I need the belt-side leg of the rover's corner wheel forks, four a year. Datum: the axle's centre and the leg's inner face. On top, the leg meets the end of a bridge 42 mm wide and 10 mm deep, with M5 threads at ±7 mm and 5 mm dowels at ±16 mm, 145 mm up.

The axle's bearing, 24 x 6 mm, has its outer face 7 mm from the inner face and must come out by hand; a 16 mm spacer turns just beyond it. At 115 mm up, a motor carrier's 32 mm nose passes through. Its 42 mm square flange lies inside, with M4 screws at ±16 by ±16 mm, and it must shift 1.5 mm up and down to tension the belt. Pulleys start 21 mm out. The belt pulls both axes together with 630 N. The ground, 87.5 mm below the axle, can push sideways with 100 N.

Sideways stiffness matters most, since the leg hangs free below the carrier's flange. I take 8 mm plate in 7075, 42 mm wide like the bridge. As a solid plate, 100 N moves its foot about 0.2 mm over those 94 mm; the windows add some.

Three triangular windows lighten it and leave 24 mm of metal across the width. At the top one, 7 N m gives 27 MPa.

The bearing seat is 7 mm deep and a sliding fit. A 1 mm lip takes the outward push, and its 20 mm hole clears the spacer. The carrier's hole and its four screw holes are upright slots with 1.5 mm of travel each way. The big slot leaves only 5 mm at each side, but the bolted flange bridges it there.

The foot ends 18 mm below the axle, which keeps it nearly 70 mm off the ground. All of it is milled from one plate.

The part in CadQuery (millimetres):

```python
"""Drive leg."""

import cadquery as cq

CLEAR = {2: 2.4, 2.5: 2.9, 3: 3.4, 4: 4.5, 5: 5.5, 6: 6.6, 8: 9.0}  # ISO 273 medium
BEARINGS = {"6901": (12, 24, 6, 15.8), "6902": (15, 28, 7, 19.2), "6809": (45, 58, 7, 48.5),  # bore, outside, width, inner ring
            "6001": (12, 28, 8, 17.1), "7202": (15, 35, 11, 22), "6004": (20, 42, 12, 27)}
LEAD_IN = 0.5
DOWEL_SLIDE = 5.02
LEG_W = 42
LEG_T = 8
LEG_FOOT = 18
LEG_RAIL = 12
LEG_WINDOW = 28
BRIDGE_T, BRIDGE_SCREW_X, BRIDGE_DOWEL_X = 10, 7, 16
CORNER_TOP = 150
AXLE_SEAT = LEG_T - 1  # the depth of a leg's bearing seat, which puts the bearing in the leg's middle plane
BELT_L = 350
BELT_PITCH = 5
PULLEY_TEETH = 24
MOTOR_Z = (BELT_L - PULLEY_TEETH * BELT_PITCH) / 2
CARRIER_D = 32
CARRIER_SCREWS = [(x, y) for x in (-16, 16) for y in (-16, 16)]
TENSION_TRAVEL = 1.5


def leg_plate(top, windows):
    """A leg with its row of triangular windows and the holes for the bridge's screws and dowels."""
    bridge_y = top - BRIDGE_T / 2
    plate = (
        cq.Workplane("XY")
        .box(LEG_W, top + LEG_FOOT, LEG_T, centered=(True, False, False))
        .translate((0, -LEG_FOOT, 0))
        .pushPoints([(s * BRIDGE_DOWEL_X, bridge_y) for s in (-1, 1)])
        .circle(DOWEL_SLIDE / 2)
        .cutBlind(LEG_T)
        .faces("<Z").edges("%CIRCLE").chamfer(LEAD_IN)
        .edges("|Z and <Y").fillet(6)
        .pushPoints([(s * BRIDGE_SCREW_X, bridge_y) for s in (-1, 1)])
        .circle(CLEAR[5] / 2)
        .cutBlind(LEG_T)
    )
    for k, y in enumerate(windows):
        side = (-1) ** k * (LEG_W / 2 - LEG_RAIL)
        window = (
            cq.Workplane("XY")
            .polyline([(side, y - LEG_WINDOW / 2), (side, y + LEG_WINDOW / 2), (-side * 1.3, y)])
            .close()
            .extrude(LEG_T)
            .edges("|Z").fillet(3.5)
        )
        plate = plate.cut(window)
    return plate


AXLE_CLEAR, CORNER_WINDOWS = 20, (26, 48, 70)


def axle_seat():
    seat_d = BEARINGS["6901"][1]  # H7: the leg slides off its bearing by hand
    return (
        cq.Workplane("XZ")
        .polyline([
            (0, 0),
            (seat_d / 2 + LEAD_IN, 0),
            (seat_d / 2, LEAD_IN),
            (seat_d / 2, AXLE_SEAT),
            (AXLE_CLEAR / 2, AXLE_SEAT),
            (AXLE_CLEAR / 2, LEG_T),
            (0, LEG_T),
        ])
        .close()
        .revolve(360, (0, 0), (0, 1))
    )


def tension_slots(points, d):
    """Upright slots about the motor's axis, in which the carrier slides to tension the belt."""
    return (
        cq.Workplane("XY")
        .pushPoints([(x, MOTOR_Z + y) for x, y in points])
        .slot2D(2 * TENSION_TRAVEL + d, d, 90)
        .extrude(LEG_T)
    )


leg = (
    leg_plate(CORNER_TOP, CORNER_WINDOWS)
    .cut(axle_seat())
    .cut(tension_slots([(0, 0)], CARRIER_D + 0.1))
    .cut(tension_slots(CARRIER_SCREWS, CLEAR[4]))
)

result = leg
```
